A small wooden tray for studs hangs under the mirror inside a wardrobe door, and this piece holds its end at the lock side. The door's stile there is 50 mm wide, with its inner edge rounded to 3 mm; from that edge the tray's end is 3.7 mm towards the door's middle. The tray's front board is 70 mm high and 12 mm thick, with its outer face 68 mm off the stile's face, and the tray has no end board of its own. The bracket's share of tray and studs is about 5 N. It is in plain view whenever the door is open, and 150 are needed each year.

One folded piece can reach from the stile to the tray's front and also close the open end. I use 1.5 mm brass sheet, laser-cut, folded twice to an inside radius of 1.5 mm, and nickel-plated because it shows.

A strap lies on the stile, a 70 mm high cheek stands out from it, and a 22 mm lip turns inwards over the front board. The cheek is 1.7 mm from the tray's end, so the second bend clears the board's corner.

The strap rises to 150 mm, above the cheek, to set its two screws 120 mm apart. The top one is then pulled with only about 5 × 68 / 120 = 3 N. Two more screws, 32 mm apart, go through the lip. All four holes are countersunk.

CAD program (CadQuery, mm):

```python
"""Outer tray bracket.

z = 0 is the stile's face; up is -y, from the underside of the tray's front.
x runs towards the door's middle, from 1 mm short of the stile's inner edge.
"""

import cadquery as cq

LEFT = 1
SMALL = (2.5, 10)
THIN = 1.5
TRAY_H = 70
TRAY_D = 68
STRAP_H = 150
STRAP_X, STRAP_Y, LIP_X, LIP_Y = -17, (15, STRAP_H - 15), 19, (24, 56)

hand = LEFT

strap_w = 26
lip_end = 3 * THIN + LIP_X + 3

# Lower strap, cheek and lip seen from above, with an inside bend radius of one thickness
tray = (
    cq.Workplane("XZ")
    .moveTo(-strap_w, 0)
    .lineTo(0, 0)
    .tangentArcPoint((2 * THIN, 2 * THIN), relative=False)
    .lineTo(2 * THIN, TRAY_D - THIN)
    .tangentArcPoint((3 * THIN, TRAY_D), relative=False)
    .lineTo(lip_end, TRAY_D)
    .lineTo(lip_end, TRAY_D + THIN)
    .lineTo(3 * THIN, TRAY_D + THIN)
    .tangentArcPoint((THIN, TRAY_D - THIN), relative=False)
    .lineTo(THIN, 2 * THIN)
    .tangentArcPoint((0, THIN), relative=False)
    .lineTo(-strap_w, THIN)
    .close()
    .extrude(hand * TRAY_H)
    .edges("|Z and (<X or >X)")
    .fillet(3)
)

strap = (
    cq.Workplane("XY", origin=(-strap_w / 2 - 2, -hand * STRAP_H / 2, 0))
    .rect(strap_w - 4, STRAP_H)
    .extrude(THIN)
    .edges("|Z")
    .fillet(10)
)

result = (
    tray.union(strap)
    .copyWorkplane(cq.Workplane("XY", origin=(0, 0, THIN)))
    .pushPoints([(STRAP_X, -hand * y) for y in STRAP_Y])
    .cskHole(SMALL[0] + 0.4, 2 * SMALL[0], 90, depth=SMALL[1])
    .copyWorkplane(cq.Workplane("XY", origin=(0, 0, TRAY_D + THIN)))
    .pushPoints([(LIP_X, -hand * y) for y in LIP_Y])
    .cskHole(SMALL[0] + 0.4, 2 * SMALL[0], 90, depth=SMALL[1])
)
```
